- Links the two rear legs of a desk, so that a sideways knock at one foot is shared by both.
- The legs' inner faces are upright, parallel and 848 mm apart.
- The link's centre is 238 mm above the floor. There each leg is 26 mm from front to back and 31 mm across, in beech.
- 150 N sideways at a rear foot puts at most 240 N along the link, as push or pull.
- It shows from the front, and the desk stands among teak furniture.
- Rooms are heated, dry in winter and damp in summer.
- Quantity: 300 a year.

Over 848 mm a thin bar could buckle, so that is checked first. Beech 20 mm thick and 32 high buckles at about π² × 12,000 × 21,300 / 848² = 3.5 kN, far above 240 N. The 20 mm also leaves 3 mm of leg showing on each side.

The height gives room for two 8 mm dowels at each end, 16 mm apart, with 4 mm of wood outside each hole. The dowels are 50 mm long: 23 mm goes into the leg, which is 31 mm across there, and 27 into the stretcher.

The legs' inner faces are upright, so the ends are cut square. The bar is moulded with 3 mm rounded edges, crosscut, bored in a jig, stained and varnished.

The part in CadQuery (millimetres):

```python
"""Long stretcher."""

import cadquery as cq

LEG_X = 448
LEG_W, BASE_R = 48, 3
STRETCHER_T, STRETCHER_H = 20, 32
DOWEL_D, LONG_DOWEL_L, GLUE_ROOM = 8, 50, 1
IN_LEG = 23  # a dowel's depth in a leg

DOWEL_SEATS = [(0, -STRETCHER_H / 4), (0, STRETCHER_H / 4)]
DOWEL_HOLE = LONG_DOWEL_L - IN_LEG + GLUE_ROOM

result = (
    cq.Workplane("XY")
    .box(2 * LEG_X - LEG_W, STRETCHER_T, STRETCHER_H)
    .edges("|X")
    .fillet(BASE_R)
    .faces(">X")
    .workplane(origin=(0, 0, 0))
    .pushPoints(DOWEL_SEATS)
    .hole(DOWEL_D, DOWEL_HOLE)
    .faces("<X")
    .workplane(origin=(0, 0, 0))
    .pushPoints(DOWEL_SEATS)
    .hole(DOWEL_D, DOWEL_HOLE)
)
```
